- Connects the outer end of a transformer's foil winding to a bus bar beside the coil. 125 A, continuous, buried in resin; up to 2 A/mm² is acceptable.
- Datum: the coil's mid-height and the axis of its leg.
- The aluminium foil ends on a flat face 92 mm from the axis and is 300 mm high, centred. It needs contact over its full height. Further layers are wound over the lead, so every millimetre of thickness widens the coil.
- The finished coil ends 160 mm above and below mid-height and reaches 116 mm from the axis. Another lead takes the way out below it.
- An earthed clamp begins at 180 mm; keep 10 mm from it.
- The aluminium bus bar, 25 mm high, is centred 127 mm below mid-height. Its free face looks outward, 132 mm from the axis. It comes from the front (-y) and ends 3.5 mm in front of the axis.
- From 3 mm behind the axis, a block fills the gap between coil and clamp.
- Both joints are welded. 300 a year.

The current has to leave from under the outer layers, and the only way out is over the coil's end. That makes the lead a U. I bend it from 25 x 3 mm flat bar in aluminium 1350, which welds to foil and bus bar alike and bends easily. It carries 125 / 75 = 1.67 A/mm², and adds only 3 mm to the coil.

The inner leg runs down to 150 mm below mid-height, so it touches the whole edge of the foil. The bridge passes 4 mm above the coil's end, and its top at 167 mm stays 13 mm under the clamp. The outer leg drops against the bus bar's outward face and ends level with the bar's lower edge, which gives a lap of 25 x 25 mm to weld round.

The bends have a 3 mm inside radius. A finished U would bar the way to the layers that are wound over its inner leg. So only the outer bend is made beforehand, and the outer leg sticks out sideways beyond the coil's end during winding. The bend next to the foil is made after the last layer, over the rounded edge of a 4 mm plate laid on the coil's end. The metal stays bare for welding.

The model, in CadQuery:

```python
"""Finish lead X3."""

import cadquery as cq

SHEET = 2
RUNNER_H = 50
FLOOR_Z = RUNNER_H + SHEET
LEG_W = 70
STACK = 132
WINDOW_H = 350
FOOT_T = 10
FOOT_PAD_T = 5
CORE_H = WINDOW_H + 2 * LEG_W
CORE_Z = FLOOR_Z + FOOT_T + FOOT_PAD_T + CORE_H / 2
WINDING_H, PACKING_H = 300, 10
COIL_H = WINDING_H + 2 * PACKING_H
BAR_W = 25
BAR_T = 3
TUBE_T, WEDGE_T = 2, 2
SECONDARY = (TUBE_T + WEDGE_T, 23, BAR_T, 0)
BUS_T = 5
BUS_X = 127
BUS_ZS = (305, 245, 185, 125)
LEAD_CLEAR = 4
LEAD_TURN = COIL_H / 2 + LEAD_CLEAR + BAR_T


def finish_lead(phase, t, r):
    """Welded across the foil's outer end, the lead leaves over the coil and drops onto the outer face of its bus bar.
    It is a strip of thickness t with square bends of inside radius r.
    x = 0 is the leg's axis and z = 0 the coil's mid-height; y = 0 is the lead's own middle, which stands 16 in front of the leg's axis."""
    x, drop = STACK / 2 + SECONDARY[1] + BAR_T, BUS_X + BUS_T + BAR_T
    bus_end = BUS_ZS[phase] - BAR_W / 2 - CORE_Z
    foil_end = -WINDING_H / 2
    outer = r + t
    return (
        cq.Workplane("XZ")
        .moveTo(drop, bus_end)
        .lineTo(drop, LEAD_TURN - outer)
        .tangentArcPoint((-outer, outer))
        .lineTo(x + outer, LEAD_TURN)
        .tangentArcPoint((-outer, -outer))
        .lineTo(x, foil_end)
        .lineTo(x + t, foil_end)
        .lineTo(x + t, LEAD_TURN - outer)
        .tangentArcPoint((r, r))
        .lineTo(drop - outer, LEAD_TURN - t)
        .tangentArcPoint((r, -r))
        .lineTo(drop - t, bus_end)
        .close()
        .extrude(BAR_W / 2, both=True)
    )


result = finish_lead(2, BAR_T, BAR_T)
```
